- Wall beside a heat exchanger core, with an opening that a flap shuts; in summer about 60 l/s passes it.
- Datum: face toward the core; depth from the front frame; height from the core's middle.
- Core: 4 mm away, sealed by a 15 mm foam strip at height 0. Above height 10 its face slopes away at 45°.
- Flap: on a 5 mm rod, 10.5 toward the core, height 29; it fills depths 5.5 to 283.5. Its foam frame is 264 × 115 outside, 244 × 95 inside, centred at depth 143, height 93.5. Drive: 2.6 Nm at most.
- Roof: height 264; holes 8.5 away from the core, depths 34 and 244.
- Front rail: depth 0 to 1, above height 219; hole 7.5 toward the core, height 229. Hold it against a knob's 190 N.
- Actuator angle: holes at depth 81.5, heights 25 and 193. It lies on the face away from the core, across the window at depths 73 to 88. Its bracket closes the channel at depth 72, up to height 235.
- Filter rail: height 161. Channel floor: 4.
- Bulkhead: depth 290.
- 3,000 a year.

The wall has to seal, carry a hinge and hold back the front rail, and one folded sheet does all three, but for a slot at the rear ear and two small gaps under the roof that need sealant. It is 1 mm galvanised steel, laser cut and bent, from 12 mm below the core's middle up to the roof.

The window is 254 × 105 mm, so the flap's foam frame laps the wall by 5 mm all round. A wider lap would take more of the drive's 2.6 Nm to squeeze. The actuator's bracket and angle leave depths 88 to 270 of it to nearly all the air, 0.182 × 0.105 = 0.0191 m². At 60 l/s the air still passes at only about 0.060 / 0.0191 = 3.1 m/s.

Two ears 16 mm high turn toward the core, at the front and at depth 284, just outside the flap. Their 5.3 mm holes carry the rod. Below and above them the sheet runs on to the bulkhead at depth 290. Behind the rear ear it stops at 285, which leaves a slot 5 mm wide and 20 mm high that would let air past the shut flap. Neutral-cure silicone sealant, which doesn't attack the zinc, fills that slot once the wall stands against the bulkhead, before the core's backing plate and the roof go in. It is laid from the channel's side as a bead 10 mm wide and 30 mm high, and so laps the sheet by 5 mm above and below, and in front by 5 mm at the ear and 3 mm at the reliefs beside it. Toward the core it is scraped flush, because the backing plate slides past only 1 mm away.

A third ear, 20 mm high, stands right behind the front rail and is riveted to it, so the knob's pull goes into the plane of the wall. A 15 mm flange on top rivets to the roof. Behind its rear end the sheet leaves a notch 7 mm wide and 4 mm high before the bulkhead, and above the third ear a slit 1 mm wide and 25 mm high behind the front rail. Both would let air past the shut flap, so the same sealant fills them once the roof is riveted on. The model doesn't have the sealant yet: the slot, the notch and the slit are still open in it.

CAD program (OpenSCAD, mm):

```openscad
/*
Bypass wall.

x is the depth from the front frame, y the height from the wall's lower edge
(12 below the core's middle), and z points away from the core, from the face toward it.
The places among the constants are measured from the whole unit's zero.
*/

$fn = 96;

// thickness and inside bend radius
T = 1;
R = 1;
BEND = R + T;
// a riveted flange, and its holes from the outer face
FLANGE = 15;
RIVET_IN = 8.5;
RIVET_HOLE = 3.2;
HEIGHT = 442;
BASE = 53;
TOP = BASE + HEIGHT;
FACE = 25;  // front of the side panels
LID = TOP - 2;
FOAM = 18;
FRONT = FACE + T;  // the front frame, depth 0
// undersides
PAN = BASE + 2 * T + FOAM;
ROOF = LID - 2 * T - FOAM;
TIE = 20;
WALL_TIE_Z = 438;
SEAL_GAP = 4;
CORE_X = 271;
CORE_Z = PAN + 136;
CORE_WIDE = 466;
BAY = 288;
CORE_END = FRONT + BAY;  // 2 in front of the bulkhead
BULKHEAD = CORE_END + 2 * T;
SKIRT = CORE_Z - 12;
CORE_RIGHT = CORE_X + CORE_WIDE / 2;
RAIL_LOW = 428;
BYPASS = CORE_RIGHT + SEAL_GAP;
ROD_HOLE = 5.3;
EAR = 16;
EAR_Y = CORE_END - 4;
FLAP_PIVOT = [BYPASS - 10.5, 238];
WINDOW = [254, 105];
WINDOW_AT = [169, 302.5];
ARM_Y = 62;
BRACKET_Y = ARM_Y + 36;
ANGLE_Z = 318;

low = SKIRT;
long = BULKHEAD - FRONT;
wide = EAR_Y + T - FRONT;
high = ROOF - low;
ear = [FLAP_PIVOT[1] - low - 5, FLAP_PIVOT[1] - low + 11];
tie = [WALL_TIE_Z - TIE / 2 - low, WALL_TIE_Z + TIE / 2 - low];
ear_wide = ear[1] - ear[0];

// A quarter of the bend, from the leg to the flange.
function bend_arc(r) = [
    for (i = [0 : $fn / 4])
        let (a = 270 - i * 360 / $fn)
        [BEND + r * cos(a), BEND + r * sin(a)]
];

// A sheet angle with its outer corner at the origin: leg along x, flange along y.
module folded(leg, flange, width) {
    inner = bend_arc(R);
    linear_extrude(width)
        polygon(concat(
            [[leg, 0]],
            bend_arc(BEND),
            [[0, flange], [T, flange]],
            [for (i = [len(inner) - 1 : -1 : 0]) inner[i]],
            [[leg, T]]
        ));
}

// plate, with reliefs beside the ears and the tie
// (sealant fills the gaps before the bulkhead and behind the front rail at assembly)
module plate() {
    linear_extrude(T)
        polygon([
            [0, 0],
            [long, 0],
            [long, ear[0] - 2],
            [wide - BEND, ear[0] - 2],
            [wide - BEND, ear[1] + 2],
            [long, ear[1] + 2],
            [long, high - BEND - 2],
            [wide - BEND, high - BEND - 2],
            [wide - BEND, high - BEND],
            [BEND, high - BEND],
            [BEND, tie[1] + T],
            [2 * BEND, tie[1] + T],
            [2 * BEND, tie[0] - T],
            [0, RAIL_LOW - low - 1],
            [0, ear[1] + 2],
            [BEND, ear[1] + 2],
            [BEND, ear[0] - 2],
            [0, ear[0] - 2]
        ]);
}

module wall() {
    plate();

    // ears, roof flange and tie
    translate([0, ear[0], T])
        rotate([-90, 0, 0])
            folded(2 * BEND, EAR + T, ear_wide);
    translate([wide, ear[1], T])
        rotate([-90, 0, 180])
            folded(2 * BEND, EAR + T, ear_wide);
    translate([wide - BEND, high, 0])
        rotate([90, 0, -90])
            folded(2 * BEND, FLANGE, wide - 2 * BEND);
    translate([T, tie[0], T])
        rotate([-90, 0, 0])
            folded(3 * BEND - T, FLANGE, TIE);
}

difference() {
    wall();

    // window and drive rivets
    translate([WINDOW_AT[0] - FRONT, WINDOW_AT[1] - low, T / 2])
        cube([WINDOW[0], WINDOW[1], 3 * T], center = true);
    for (z = [-84, 84])
        translate([BRACKET_Y + T + RIVET_IN - FRONT, ANGLE_Z + z - low, -T])
            cylinder(d = RIVET_HOLE, h = 3 * T);

    // flap rod, through both ears
    translate([-T, FLAP_PIVOT[1] - low, FLAP_PIVOT[0] - BYPASS])
        rotate([0, 90, 0])
            cylinder(d = ROD_HOLE, h = wide + 2 * T);

    // rivets in the roof flange and the tie
    for (y = [60, 270])
        translate([y - FRONT, high + T, RIVET_IN])
            rotate([90, 0, 0])
                cylinder(d = RIVET_HOLE, h = 3 * T);
    translate([0, WALL_TIE_Z - low, T - RIVET_IN])
        rotate([0, 90, 0])
            cylinder(d = RIVET_HOLE, h = 3 * T);
}
```
